- Grips the wall of a steel or plastic pipe for a crawler's driven wheel, and is the only spring between wall and leg.
- Wheel disc: aluminium, 27.5 mm across, 8 mm wide.
- Two M3 screws cross the wheel, 15 mm out along a radius and 7 mm to either side of it.
- The end of the leg is 27.5 mm from the axle.
- Speed: at least 8 m/min at 57 rpm.
- Load: 50 N, rising as little as possible over a 2 mm weld bead. Torque: 1.9 N m at peak.
- Friction of about 0.6 is wanted, in dry pipes.
- Users must be able to see wear.
- 50 a year.

The speed needs at least 45 mm across, and the leg's end allows less than 55. At 52 mm the tyre clears the leg by 1.5 mm and leaves 12 mm of rubber outside the disc.

That depth is the spring. In solid natural rubber of 60 Shore A it gives an estimated 1.7 mm at 50 N and 3.7 mm at 185 N, so a 2 mm bead raises the load to about 185 N; this is to be tested. Natural rubber also grips well on dry walls.

The tread is half-round, with a radius of 4 mm, so it has no edges to catch on a bead. The rubber is pressed and vulcanised onto the disc: 1.9 N m shears the bond with only 0.2 MPa.

A line 0.4 mm wide and 0.3 mm deep crosses the tread, and fades as it wears. Two 3.4 mm holes pass the screws.

CAD program (build123d, mm):

```python
"""Tyre. Solid rubber with a half-round tread and a line across it, vulcanised onto the disc."""

from build123d import *

CLEAR = {3: 3.4, 4: 4.5, 6: 6.6}  # clearance holes
TYRE_D, TYRE_W = 52, 8
SEAM_W, SEAM_DEPTH, SEAM_FROM, SEAM_RUN_OUT = 0.4, 0.3, 17, 12.5  # a line across each tyre, which shows its wear
DISC_D = 27.5  # all beyond it is rubber, the legs' only spring: at 60 Shore A it gives 1.7 under 50 N, and 3.7 under 185 N
TYRE_SPOTS = [(15, 7), (15, -7)]
UP = (Align.CENTER, Align.CENTER, Align.MIN)


def drill(d, spots, z0, z1):
    with Locations(*[(x, y, z0) for x, y in spots]):
        Cylinder(d / 2, z1 - z0, align=UP, mode=Mode.SUBTRACT)


CROWN_AT = (TYRE_D - TYRE_W) / 2

with BuildSketch(Plane.XZ) as seam:
    with Locations((SEAM_FROM, 0)):
        Rectangle(TYRE_D / 2, 2 * TYRE_W, align=(Align.MIN, Align.CENTER))
    SlotCenterToCenter(2 * CROWN_AT, TYRE_W - 2 * SEAM_DEPTH, mode=Mode.SUBTRACT)
    with Locations(*[(SEAM_FROM, side * (TYRE_W / 2 - SEAM_DEPTH + SEAM_RUN_OUT)) for side in (1, -1)]):
        Circle(SEAM_RUN_OUT)
with BuildPart() as tyre:
    with BuildSketch(Plane.XZ):
        Rectangle(CROWN_AT, TYRE_W, align=(Align.MIN, Align.CENTER))
        with Locations((CROWN_AT, 0)):
            Circle(TYRE_W / 2)
    revolve(axis=Axis.Z, revolution_arc=360)
    extrude(seam.sketch, SEAM_W / 2, both=True, mode=Mode.SUBTRACT)
    drill(DISC_D, [(0, 0)], -TYRE_W, TYRE_W)
    drill(CLEAR[3], TYRE_SPOTS, -TYRE_W, TYRE_W)

result = tyre.part
```
